At its dock a robot charges through two metal contacts at the rear. This piece holds them and insulates them from the steel frame.

Datum: outer face of the steel apron, Z outward, Y along it.

- Apron: 5 mm thick, 17 mm holes at Y ±22.5, M5 threads at Y ±53.
- Contacts at Y ±22.5: head 20 mm in diameter with two flats 17 mm apart, 16 mm long; shank 10 mm in diameter, 27.3 mm long. Their faces must lie at Z 33.
- A cable lug is screwed to each shank's end behind the apron. It must press on the contact only, and stay clear of the steel. The contact must not turn meanwhile.
- Cover opening around it: 132 × 32 mm.
- 25.6 V, 20 A; the robot may push with 165 N on each contact.
- 400 a year.

Insulation, a firm seat and a few hundred pieces a year point to acetal milled from bar. A mould would not pay for one simple block.

The body is 126 × 26 × 29 mm. Each head sits on a seat at Z 17, which puts its face at 33. The seat takes 165 N on about 210 mm², less than 1 MPa. The pocket is a slot 17.3 mm wide, so the flats stop the contact from turning. It is 29 mm long because a cutter leaves round ends, and the straight part must be longer than the 10.5 mm flats.

Behind, two 16 mm bosses pass through the apron's 17 mm holes and reach 10 mm back, so the lugs stay 5 mm clear of the steel. Seat to boss end is 27 mm, 0.3 less than the shank, so the lug is clamped on metal. Two 11 mm wells sink the M5 screws and leave 10 mm of plastic under their heads.

CAD program (FreeCAD, mm):

```python
"""Charge block. Its back lies on Z 0. Two bosses sleeve the contacts through the steel apron, and hold their lugs 5 mm clear of it."""

import FreeCAD as App
import Part
from FreeCAD import Vector

BOTH = (-1, 1)
CLEAR = {3: 3.4, 4: 4.5, 5: 5.5, 6: 6.6, 8: 9, 10: 11}
LEAD_IN = 0.5
BODY_L = 750
END_X = BODY_L / 2
APRON_X = 342
APRON_SCREW_Y = 53
LEAD_Y = 22.5
CHARGE_BLOCK, CHARGE_GRIP, CHARGE_WELL, CHARGE_BOSS_D, CHARGE_BOSS_L = (29, 126, 26), 10, 11, 16, 10
CONTACT_L = 16
CONTACT_FLATS = 17
CONTACT_HOLE = 10.2
CONTACT_SEAT, CONTACT_POCKET = END_X - CONTACT_L - APRON_X, (29, CONTACT_FLATS + 0.3)


def drill(body, z, points, d, depth):
    """Holes from height z down into the body."""
    return body.cut([Part.makeCylinder(d / 2, depth, Vector(x, y, z - depth)) for x, y in points])


def slot(x, y, z, length, width, height):
    """A slot along X, centred on x, y, that stands on height z."""
    r = width / 2
    s = length / 2 - r
    a, b = Vector(x - s, y - r, z), Vector(x + s, y - r, z)
    c, d = Vector(x + s, y + r, z), Vector(x - s, y + r, z)
    wire = Part.Wire([
        Part.LineSegment(a, b).toShape(),
        Part.Arc(b, Vector(x + s + r, y, z), c).toShape(),
        Part.LineSegment(c, d).toShape(),
        Part.Arc(d, Vector(x - s - r, y, z), a).toShape(),
    ])
    return Part.Face(wire).extrude(Vector(0, 0, height))


APRON_SCREWS = [(s * APRON_SCREW_Y, 0) for s in BOTH]

thick, length, high = CHARGE_BLOCK
contacts = [(s * LEAD_Y, 0) for s in BOTH]

block = Part.makeBox(length, high, thick, Vector(-length / 2, -high / 2, 0))
block = block.makeFillet(4, [e for e in block.Edges if e.BoundBox.ZLength > thick / 2])
bosses = [Part.makeCylinder(CHARGE_BOSS_D / 2, CHARGE_BOSS_L, Vector(x, y, -CHARGE_BOSS_L)) for x, y in contacts]
bosses = [b.makeChamfer(LEAD_IN, [e for e in b.Edges if abs(e.CenterOfMass.z + CHARGE_BOSS_L) < 0.001]) for b in bosses]
block = block.fuse(bosses).removeSplitter()
block = block.cut([slot(x, y, CONTACT_SEAT, *CONTACT_POCKET, thick - CONTACT_SEAT) for x, y in contacts])
block = drill(block, thick, contacts, CONTACT_HOLE, thick + CHARGE_BOSS_L)
block = drill(block, thick, APRON_SCREWS, CHARGE_WELL, thick - CHARGE_GRIP)
block = drill(block, thick, APRON_SCREWS, CLEAR[5], thick)

result = block.removeSplitter()
Part.show(result)
```
